Between a robot's hips and its chest the body must stay closed while the chest swings 30° to each side. This piece closes the left half; its twin meets it on the centre plane. The datum is the swing's fore-and-aft axis. The body's given outer skin is 87 mm from the centre plane at the axis, 104 mm at 120 mm below it and 103 mm at 88 mm above. At the side the chest's hard covers, 2.5 mm thick, begin about 90 mm above the axis, on a circle of 136 mm radius round it. A hard hip shell lies 2.5 mm under the skin, with its top 26 mm below the axis, and may be joined to this piece only from 121 mm below the axis downward. The thigh needs a free opening 64.7 mm to each side of the centre. Technicians open the chest on site. Make 100 a year.

A hard cover would open a gap as the chest swings, so this is a soft boot fixed at both ends. EPDM is pressed in a mould and coloured in the mass, so there is no paint to crack.

The upper edge moves by 2 x 136 x sin 15° = 70 mm at full swing, but aslant: at the side it goes from 103 mm out and 89 mm above the axis to 45 mm out and 128 mm above. The free length from the bond on the hip shell, 104 mm out and 121 mm below, grows from about 210 to 256 mm, so the rubber stretches by 22%. At 30 Shore A that takes about 0.2 MPa, or 60 N over a side 120 mm wide, 73 mm from the axis: 4.4 N m. With the shear in front and behind I allow 10 N m, to be tested.

The wall is 2.5 mm and its outside follows the body's skin, flush with the covers. Along the side of the upper edge it thickens to 7 mm over a width of 5 mm. That rim is taped to the chest's covers by a lip, and gives a technician something firm to peel off. Without the lip the tape wouldn't hold: the rim would only butt against the covers' edge, about 3 mm wide, and the stretched rubber pulls there with 0.5 N/mm, or 0.17 MPa, where foam tape bears about 0.08. The lip is 3 mm thick and reaches at least 15 mm behind the covers, with 1 mm left for the tape, which so bears 0.03 MPa in shear; the EPDM is primed for it. In front and behind, where the boot is as thin as the covers, cloth tape 30 mm wide takes the lip's place: half of it is stuck inside the boot before the covers go on. The lower part is bonded to the hip shell for good. The middle is cut out for the thigh.

The part in CadQuery (millimetres):

```python
"""Left flank. x points forward, y to the robot's left and z up from the floor; the swing's axis lies at y = 0, z = 1016."""

import math
import cadquery as cq

X = cq.Vector(1, 0, 0)
SWING_Z = 1016
WALL = 2.5

TORSO_ROWS = [(814, 8, 52, 72, 4), (820, -8, 66, 84, 4), (832, -24, 80, 94, 4), (850, -38, 94, 100, 4.5), (872, -45, 102, 103, 4.5), (896, -47, 105, 104, 4.5),
              (922, -46, 103, 101, 4), (950, -43, 101, 95, 3.4), (980, -43, 102, 89, 3.2), (1010, -45, 102, 87, 3.2), (1040, -47, 101, 88, 3), (1070, -53, 99, 92, 2.8),
              (1104, -66, 96, 103, 2.6), (1139, -88, 93, 118, 2.5), (1172, -120, 90, 135, 2.4), (1204, -160, 89, 148, 2.4), (1228, -168, 88, 153, 2.4),
              (1252, -173, 86, 156, 2.4), (1275, -174, 76, 156, 2.4), (1296, -172, 62, 153, 2.4), (1316, -167, 46, 146, 2.4), (1336, -158, 31, 126, 2.4), (1358, -144, 12, 92, 2.5)]
BREASTPLATE = [(940, 0, 30), (960, 7, 32), (984, 12, 34), (1070, 6, 42), (1172, 6, 50), (1248, 7, 54), (1275, 0, 54)]  # height, rise, half width of the flat
THIGH_WIDE = 63.5


def block(x0, x1, y0, y1, z0, z1):
    return cq.Workplane("XY", origin=(x0, y0, z0)).box(x1 - x0, y1 - y0, z1 - z0, centered=False)


def smooth(table, s):
    """The row at s on curves that pass through a table's rows and never overshoot them."""
    if s <= table[0][0] or s >= table[-1][0]:
        return table[0 if s <= table[0][0] else -1][1:]
    k = max(i for i, row in enumerate(table) if row[0] <= s)
    rate = lambda i: [(v - u) / (table[i + 1][0] - table[i][0]) for u, v in zip(table[i][1:], table[i + 1][1:])]
    slope = lambda i: rate(0) if i == 0 else rate(i - 1) if i == len(table) - 1 else [2 * p * q / (p + q) if p * q > 0 else 0 for p, q in zip(rate(i - 1), rate(i))]
    h = table[k + 1][0] - table[k][0]
    t = (s - table[k][0]) / h
    return [(1 + 2 * t) * (1 - t) ** 2 * a + t * (1 - t) ** 2 * h * p + t * t * (3 - 2 * t) * b + t * t * (t - 1) * h * q
            for a, b, p, q in zip(table[k][1:], table[k + 1][1:], slope(k), slope(k + 1))]


def net(rows, count, around):
    """Rings of points at even steps through a skin's rows, each from the front round by the left."""
    run = [0]
    for a, b in zip(rows, rows[1:]):
        run.append(run[-1] + math.hypot(b[0] - a[0], max(abs(v - u) for u, v in zip(a[1:4], b[1:4]))))
    table, rings = [(s, *row) for s, row in zip(run, rows)], []
    for k in range(count):
        z, back, front, half, n = smooth(table, run[-1] * k / (count - 1))
        turns = [(math.cos(a), math.sin(a)) for a in (math.tau * j / around for j in range(around))]
        units = [(c / (full := (abs(c) ** n + abs(s) ** n) ** (1 / n)), s / full) for c, s in turns]
        rings.append([cq.Vector((back + front) / 2 + (front - back) / 2 * c, half * s, z) for c, s in units])
    return rings


def inset(rings, wall):
    """The same net, a wall further in. Rings run counter-clockwise and upward."""
    out = []
    for k, ring in enumerate(rings):
        out.append([])
        for j, p in enumerate(ring):
            along = (ring[(j + 1) % len(ring)] - p).normalized() + (p - ring[j - 1]).normalized()
            steps = [rings[i + 1][j] - rings[i][j] for i in (k - 1, k) if 0 <= i < len(rings) - 1]
            normals = [along.cross(step).normalized() for step in steps]
            mean = (normals[0] + normals[-1]).normalized()
            out[-1].append(p - mean * (wall / mean.dot(normals[0])))
    return out


def hoop(ring):
    return cq.Wire.assembleEdges([cq.Edge.makeSpline(ring, periodic=True, parameters=list(range(len(ring) + 1)))])


def level(ring, z):
    return [cq.Vector(p.x, p.y, z) for p in ring]


def torso_net():
    rings = net(TORSO_ROWS, 46, 56)
    for ring in rings:
        rise, flat = smooth(BREASTPLATE, ring[0].z)
        front = ring[0].x
        for j, p in enumerate(ring):
            if p.x > 20 and rise:
                share = smooth([(flat - 1, 1), (flat, 1), (flat + 28, 0), (flat + 29, 0)], abs(p.y))[0] * min(rise / 5, 1)
                ring[j] = p + X * (share * (front + rise - p.y ** 2 / 900 - p.x))
    return rings


def skin(wall=0):
    """The torso's outer body, or with a wall the room inside that. The room runs past the open top and stops short of the shut bottom."""
    rings = torso_net()
    if wall:
        z0, z1 = rings[0][0].z + wall, rings[-1][0].z + 1
        rings = inset(rings, wall)
        between = [r for k, r in enumerate(rings) if all(z0 + 0.5 < p.z < z1 - 0.5 and (p - q).Length > 0.6 for p, q in zip(r, rings[k - 1]))]
        rings = [level(rings[0], z0), *between, level(rings[-1], z1)]
    return cq.Workplane(obj=cq.Solid.makeLoft([hoop(ring) for ring in rings], bool(wall)))


FLANK_SEAM = [(-80, 1), (-55, 58), (-36, 80), (20, 136), (50, 158), (70, 178), (90, 100), (97, 60), (99, 1)]  # x, and radius from the swing's axis
BOOT_RIM_WIDE, BOOT_RIM_DEEP = 5, 7  # the thick edge by which a boot is taped to the chest's covers, and peels off them for service
BOOT_LIP_REACH, BOOT_LIP_THICK, BOOT_LIP_TAPE = 15, 3, 1  # it rises from that edge behind the covers, and leaves room for the tape
HIP_SLOT = [(-70, 800), (-70, 979), (-10, 979), (40, 949), (130, 949), (130, 800)]


def pelvis_zone(grow):
    """What swings with the hips: all inside a surface of revolution about the swing's axis, and all below."""
    profile = [(-80, 0), *((x + grow * (1 if x > 70 else -0.6 if x < 70 else 0.5), r + grow) for x, r in FLANK_SEAM[1:-1]), (99 + grow, 0)]
    bore = (
        cq.Workplane(cq.Plane(origin=(80, 0, SWING_Z), xDir=(0, 0, 1), normal=(1, 0, 0)))
        .circle(104 - grow)
        .extrude(60)
    )
    below = block(-80, 130, -130, 130, 800, SWING_Z).cut(bore, clean=False)
    return (
        cq.Workplane("XZ", origin=(0, 0, SWING_Z))
        .polyline(profile)
        .close()
        .revolve(360, (0, 0, 0), (1, 0, 0), clean=False)
        .union(below, clean=False)
    )


def make_right_flank():
    rim = (
        skin(WALL / 2)
        .intersect(block(-34, 62, -140, -40, SWING_Z + 30, 1220), clean=False)
        .cut(skin(BOOT_RIM_DEEP), clean=False)
        .cut(pelvis_zone(1 - BOOT_RIM_WIDE), clean=False)
    )
    lip = (
        skin(WALL + BOOT_LIP_TAPE)
        .intersect(block(-27, 56, -140, -40, SWING_Z + 30, 1220), clean=False)
        .cut(skin(WALL + BOOT_LIP_TAPE + BOOT_LIP_THICK), clean=False)
        .cut(pelvis_zone(0), clean=False)
        .intersect(pelvis_zone(1 + BOOT_LIP_REACH), clean=False)
    )
    hip_slot = (
        cq.Workplane("XZ", origin=(0, THIGH_WIDE + 1.2, 0))
        .polyline(HIP_SLOT)
        .close()
        .extrude(2 * (THIGH_WIDE + 1.2))
    )
    return (
        skin()
        .cut(skin(WALL), clean=False)
        .intersect(block(-100, 130, -140, 0, 800, 1220), clean=False)
        .union(rim, clean=False)
        .intersect(pelvis_zone(1), clean=False)
        .union(lip, clean=False)  # its root lies inside the rim
        .cut(hip_slot, clean=False)
    )


result = make_right_flank().mirror("XZ")
```
